Please design a short shaft that carries a worm wheel in its middle and drives a spring anchor at each end. Distances are from the middle of the shaft, the same both ways.

- Worm wheel: hub to 5.25 mm, hexagon socket 12 mm across flats. It slides on over one end.
- Plain bushes: 12 mm bore, from 5.5 to 10.5 mm.
- Anchors: hexagon sockets 10 mm across flats, from 10.6 to 15.6 mm. An M3 countersunk screw on the axis holds each and reaches in to 10.4 mm.

The wheel brings up to 22 N m, shared by the anchors; a blow can put 13 N m on one. It turns slowly, in grease. Ten a year, and light.

Three hexagons carry the torque, so no keys or pins are needed. The order of sizes follows from assembly: the wheel's 12 mm socket has to pass a bearing seat, so the seats are 11.96 mm, and the middle hexagon is 11.92 mm across flats with its corners standing higher.

The end hexagons are 9.92 mm across flats and 4.8 mm long, and stop 0.2 mm before the sockets' hexagons end. Even counting only the round core inside the flats, less the thread, 13 N m gives about 70 MPa. Aluminium 7075 is ample and saves weight over steel.

The shaft is turned from both ends and its flats are milled. A 2.5 mm hole runs right through, tapped M3 for 6 mm at each end.

The part in build123d (millimetres):

```python
"""Drum shaft."""

import math
from build123d import *

WORM_WHEEL_HUB = (15.4, 10.5)
DRUM_BUSH = (12, 14, 5)
DRUM_HEX, DRUM_END_HEX, DRUM_END_X = 12, 10, 15.4
HEX_PLAY = 0.08
HEX_LEAD = 0.6
ANCHOR_X = 10.6
RUN_FIT = 0.04


def polar(radius, angle):
    return radius * math.cos(math.radians(angle)), radius * math.sin(math.radians(angle))


def shape(points):
    """A polygon that faces up, whichever way its corners run."""
    area = sum(a[0] * b[1] - a[1] * b[0] for a, b in zip(points, [*points[1:], points[0]]))
    with BuildSketch() as face:
        Polygon(*(points if area > 0 else points[::-1]), align=None)
    return face.sketch


def section(outside, inside=()):
    """Half section of a round piece about z. Both lists are (diameter, z), rising."""
    inside = inside or [(0, outside[0][1]), (0, outside[-1][1])]
    with BuildSketch(Plane.XZ) as half:
        add(shape([(d / 2, z) for d, z in [*outside, *inside[::-1]]]))
    return half.sketch


def step(d, low, high, start=0, end=0):
    """One diameter of a section, with a chamfer at either end: negative on a shaft, positive in a bore."""
    return ([(d + 2 * start, low), (d, low + abs(start))] if start else [(d, low)]) + ([(d, high - abs(end)), (d + 2 * end, high)] if end else [(d, high)])


def hexagon(flats):
    """Flats face +x and -x."""
    return shape([polar(flats / math.sqrt(3), 30 + 60 * k) for k in range(6)])


def bore(d, low, high, *places, start=0, end=0, plane=Plane.XY):
    """Cuts round holes in the piece that is being built, along the plane's normal."""
    with BuildPart(mode=Mode.PRIVATE) as drill:
        revolve(section(step(d, low, high, start, end)), Axis.Z)
    add([plane.location * Pos(*place) * drill.part for place in places or [(0, 0)]], mode=Mode.SUBTRACT)


def slab(face, low, high, mode=Mode.ADD, plane=Plane.XY):
    """Extrudes a flat shape between two heights of the plane."""
    extrude(plane.offset(low) * face, amount=high - low, dir=plane.z_dir, mode=mode)


def disc(d, at=(0, 0)):
    with BuildSketch() as face:
        with Locations(at):
            Circle(d / 2)
    return face.sketch


def cut_hexagon(flats, low, high):
    """Mills six flats on the shaft that is being built."""
    slab(disc(2 * flats) - hexagon(flats), low, high, Mode.SUBTRACT)


DRUM_HUB_X, DRUM_THREAD = WORM_WHEEL_HUB[1] / 2, 6
DRUM_HALF = [(13.6, DRUM_HUB_X - 0.1), *step(DRUM_BUSH[0] - RUN_FIT, DRUM_HUB_X - 0.1, ANCHOR_X), *step(11.3, ANCHOR_X, DRUM_END_X, 0, -HEX_LEAD)]
DRUM_OUT = [(d, -x) for d, x in DRUM_HALF[::-1]] + DRUM_HALF
DRUM_HEXES = [(DRUM_HEX - HEX_PLAY, -DRUM_HUB_X, DRUM_HUB_X), (DRUM_END_HEX - HEX_PLAY, ANCHOR_X, DRUM_END_X), (DRUM_END_HEX - HEX_PLAY, -DRUM_END_X, -ANCHOR_X)]

with BuildPart() as shaft:
    revolve(section(DRUM_OUT), Axis.Z)
    slab(disc(2 * DRUM_HEX) - hexagon(DRUM_HEXES[0][0]), 0.1 - DRUM_HUB_X, DRUM_HUB_X - 0.1, Mode.SUBTRACT)
    for flats, low, high in DRUM_HEXES[1:]:
        cut_hexagon(flats, low, high)
    bore(2.5, -DRUM_END_X, DRUM_END_X)
    bore(3, DRUM_END_X - DRUM_THREAD, DRUM_END_X)
    bore(3, -DRUM_END_X, DRUM_THREAD - DRUM_END_X)

result = shaft.part
```
